This part joins the wound steel stack of a servomotor to the flange casting that carries the motor. Datum: flange joint at z = 0, shaft axis at the centre, angles from +x.

- The stack's face lies at z = 20.5: a cross 96 mm square, arms 60 wide.
- The flange casting enters with a spigot of 74.97 mm, 3 high. Its four M5 screws, on a 94 circle at 61° and every 90°, reach 11.4 mm in.
- Four M5 tie bolts go in from the flange side and on through the stack, on a 94 circle at 29° and every 90°. Their heads, 5 high on 0.6 washers, stay behind z = 0. The washers carry earth.
- Two 6 mm dowels, on the same circle at 61° and 241°, enter 6 mm from the stack.
- The winding's end is 80.8 across from z = 11.4, with lugs to radius 43.3 at 0° and 180°.
- Flange mounting screws need 13 mm of room, 50 from the axis at 45° and every 90°, up to z = 18.
- Sealant closes the joints with flange and stack, round each bolt hole too.
- Torque 8.2 N m; water jets; 20,000 a year.

The ring has to locate, clamp and seal in only 20.5 mm of length, with pockets and channels all round. At 20,000 a year that is a die casting in A380, machined only where it fits, seals or is bolted.

The outside repeats the stack's cross, with 1.2° of draft. Inside, a bored register of 75 mm takes the spigot with 0.03 mm of play, and the room then widens to 82.5 mm for the winding. Bays in the four arms reach 44 mm from the axis at the stack. They clear the winding's lugs and leave a 4 mm wall instead of a thick lump.

The tie bolts' heads lie in corner pockets. Their seats are spot-faced 9.3 mm wide at z = 10 and stay bare for the earth washers, so the heads end 4.4 mm behind the joint. The flange screws get M5 threads 13 mm deep. Torque loads each bolt place with only 8.2 / 0.047 / 4 = 44 N, so the threads are sized for clamping.

The part in FreeCAD (millimetres):

```python
"""Stator ring."""

import FreeCAD as App
import Part
from FreeCAD import Vector
from math import cos, radians, sin, tan

SIDE, ARM, ARM_EDGE_R, GROOVE_R = 96, 60, 2.5, 8
HALF = SIDE / 2
RING_AT = 20
STACK_AT = 40.5
DRAFT, CORE_DRAFT, STOCK, CAST_R = 1.2, 3, 0.5, 0.8  # die-cast outsides, cores, machining stock, inside corners
LEAD_IN = 0.5
MOUNT_PCD = 100
MOUNT_ROOM_D = 13
FIELD_W, FIELD_DEPTH = 36, 0.5  # shallow field on both sides, behind the flange
SCREW_PCD, FACE_SCREW_ANGLE, TIE_ANGLE = 94, 61, 29
M5_CLEAR = 5.5
BLEND_R = 1.2
SPOT_D = 9.3
POCKET_R, POCKET_DEPTH, RING_GROOVE_L = 4.8, 9.5, 18
TIE_SEAT = POCKET_DEPTH + STOCK
REGISTER_D = 75
REGISTER_H = 3
WINDING_ROOM_D = 82.5
BAY_W = 28
BAY_SPAN = 88
RING_WAIST = (4, 10.8)  # where the ring's room widens from its register to the coil ends
DOWEL_D = 6
DOWEL_DEPTH = 6
PIN_REAMED = 0.5
PIN_DRILLED = 1.2
FACE_THREAD = 13


def polar(r, angle):
    return (r * cos(radians(angle)), r * sin(radians(angle)))


def circle_of(pcd, angles):
    return [polar(pcd / 2, a) for a in angles]


def quarters(first):
    return [first + 90 * k for k in range(4)]


MOUNT_XY = circle_of(MOUNT_PCD, quarters(45))
FACE_SCREW_XY = circle_of(SCREW_PCD, quarters(FACE_SCREW_ANGLE))
TIE_XY = circle_of(SCREW_PCD, quarters(TIE_ANGLE))
DOWEL_XY = FACE_SCREW_XY[::2]


def rounded(points, radii):
    """A closed wire through the points, each corner with its own radius (0 for sharp)."""
    corners = []
    for k, (p, r) in enumerate(zip(points, radii)):
        if not r:
            corners.append((p, None, p))
            continue
        u = (points[k - 1] - p).normalize()
        v = (points[(k + 1) % len(points)] - p).normalize()
        half = u.getAngle(v) / 2
        middle = (u + v).normalize()
        corners.append((p + u * (r / tan(half)), p + middle * (r / sin(half) - r), p + v * (r / tan(half))))
    edges = []
    for k, (start, middle, end) in enumerate(corners):
        if middle is not None:
            edges.append(Part.Arc(start, middle, end).toShape())
        edges.append(Part.LineSegment(end, corners[(k + 1) % len(corners)][0]).toShape())
    return Part.Wire(edges)


def turned(points, radius=0, corners=()):
    """A solid of revolution through (r, z), with the listed corners rounded."""
    radii = [radius if k in corners else 0 for k in range(len(points))]
    section = Part.Face(rounded([Vector(r, 0, z) for r, z in points], radii))
    return section.revolve(Vector(0, 0, 0), Vector(0, 0, 1), 360)


def pins(places, d, start, end, draft=CORE_DRAFT, tip_r=0):
    """Tapered pins or holes along z, d across at start."""
    tip = d / 2 - abs(end - start) * tan(radians(draft))
    pin = turned([(0, start), (d / 2, start), (tip, end), (0, end)], tip_r, (2,) if tip_r else ())
    return [pin.translated(Vector(x, y, 0)) for x, y in places]


def drilled(places, d, start, end, thread=0, thread_end=0):
    """Drilled holes along z with a 140 degree point, tapped from start to thread_end."""
    point = end + (d / 2) * tan(radians(20)) * (1 if end > start else -1)
    mouth = [(thread / 2, start), (thread / 2, thread_end), (d / 2, thread_end)] if thread else [(d / 2, start)]
    hole = turned([(0, start), *mouth, (d / 2, end), (0, point)])
    return [hole.translated(Vector(x, y, 0)) for x, y in places]


def cross_outline(z, inset=0):
    w, a = HALF - inset, ARM / 2 - inset
    edge_r, groove_r = ARM_EDGE_R - inset, GROOVE_R + inset
    points = [(w, -a), (w, a), (a, a), (a, w), (-a, w), (-a, a), (-w, a), (-w, -a), (-a, -a), (-a, -w), (a, -w), (a, -a)]
    return rounded([Vector(x, y, z) for x, y in points], [edge_r, edge_r, groove_r] * 4)


def tapered_block(x, y, width, height, start, end, draft, radius=0):
    """A block centred on (x, y) that narrows from start to end, its upright edges rounded."""
    outlines = []
    for z, inset in ((start, 0), (end, abs(end - start) * tan(radians(draft)))):
        w, h = width / 2 - inset, height / 2 - inset
        points = [Vector(x - w, y - h, z), Vector(x + w, y - h, z), Vector(x + w, y + h, z), Vector(x - w, y + h, z)]
        outlines.append(rounded(points, [radius - inset if radius else 0] * 4))
    return Part.makeLoft(outlines, True, True)


def side_fields(seam, end):
    """The shallow fields on both sides, open at the seam between flange shield and stator ring."""
    floor = HALF - (RING_AT + STOCK) * tan(radians(DRAFT)) - FIELD_DEPTH
    return [tapered_block(way * (floor + 3), 0, 6, FIELD_W, seam, end, DRAFT) for way in (-1, 1)]


def inside_cut(profile, z):
    """What the lathe takes out of a bore whose mouth lies toward z."""
    return turned([*profile, (0, profile[-1][1]), (0, z), (profile[0][0], z)])


RING_L = STACK_AT - RING_AT
RING_REGISTER = [(REGISTER_D / 2 + 1.5, 0), (REGISTER_D / 2 + LEAD_IN, 0), (REGISTER_D / 2, LEAD_IN), (REGISTER_D / 2, REGISTER_H + 1), (REGISTER_D / 2 - 1.5, REGISTER_H + 1)]


def cast_stator_ring():
    rear = RING_L + STOCK
    inset = (rear + STOCK) * tan(radians(DRAFT))
    casting = Part.makeLoft([cross_outline(rear), cross_outline(-STOCK, inset)], True, True)
    casting = casting.cut(pins(MOUNT_XY, MOUNT_ROOM_D + 0.8, -STOCK, RING_GROOVE_L, DRAFT, BLEND_R))
    casting = casting.cut(side_fields(-STOCK, POCKET_DEPTH))
    # Pockets for the tie bolts' heads
    x, y = TIE_XY[0]
    pocket = tapered_block(x - POCKET_R - 0.3 + 11, y - POCKET_R - 0.3 + 11, 22, 22, -STOCK, POCKET_DEPTH, 2, POCKET_R)
    casting = casting.cut([pocket.rotated(Vector(0, 0, 0), Vector(0, 0, 1), a) for a in quarters(0)])
    # Room for the coil ends, and cored holes
    casting = casting.cut(turned([(0, -STOCK), (REGISTER_D / 2 - 0.75, -STOCK), (REGISTER_D / 2 - STOCK, RING_WAIST[0]), (WINDING_ROOM_D / 2 - 0.55, RING_WAIST[1]), (WINDING_ROOM_D / 2, rear), (0, rear)],
                                 1.5, (2, 3)))
    for width, height in ((BAY_SPAN, BAY_W), (BAY_W, BAY_SPAN)):
        casting = casting.cut(tapered_block(0, 0, width, height, rear, -STOCK, CORE_DRAFT, 2.5))
    casting = casting.cut(pins(TIE_XY, M5_CLEAR - 0.5, rear, POCKET_DEPTH + 1.5, tip_r=CAST_R))
    casting = casting.cut(pins(FACE_SCREW_XY, 3.8, -STOCK, 10, tip_r=CAST_R) + pins(FACE_SCREW_XY, 3.8, rear, 11.5, tip_r=CAST_R))
    return casting


def pin_seats(places, d, face, way, depth):
    """Drilled, chamfered and reamed."""
    r, reamed = d / 2, face + way * (depth + PIN_REAMED)
    seat = turned([(0, face), (r + 0.3, face), (r, face + way * 0.3), (r, reamed), (0, reamed)])
    seats = [seat.translated(Vector(x, y, 0)) for x, y in places]
    return seats + drilled(places, round(d) - 0.2, face, face + way * (depth + PIN_DRILLED))


ring = cast_stator_ring()
ring = ring.common(Part.makeBox(2 * SIDE, 2 * SIDE, RING_L, Vector(-SIDE, -SIDE, 0)))
ring = ring.cut(inside_cut(RING_REGISTER, -1))
ring = ring.cut(drilled(TIE_XY, M5_CLEAR, RING_L, POCKET_DEPTH - 1))
ring = ring.cut([Part.makeCylinder(SPOT_D / 2, TIE_SEAT, Vector(x, y, 0)) for x, y in TIE_XY])
ring = ring.cut(drilled(FACE_SCREW_XY, 4.2, 0, RING_L + 1, 5, FACE_THREAD))
for seat in pin_seats(DOWEL_XY, DOWEL_D, RING_L, -1, DOWEL_DEPTH):
    ring = ring.cut(seat)

result = ring.removeSplitter()
Part.show(result)
```
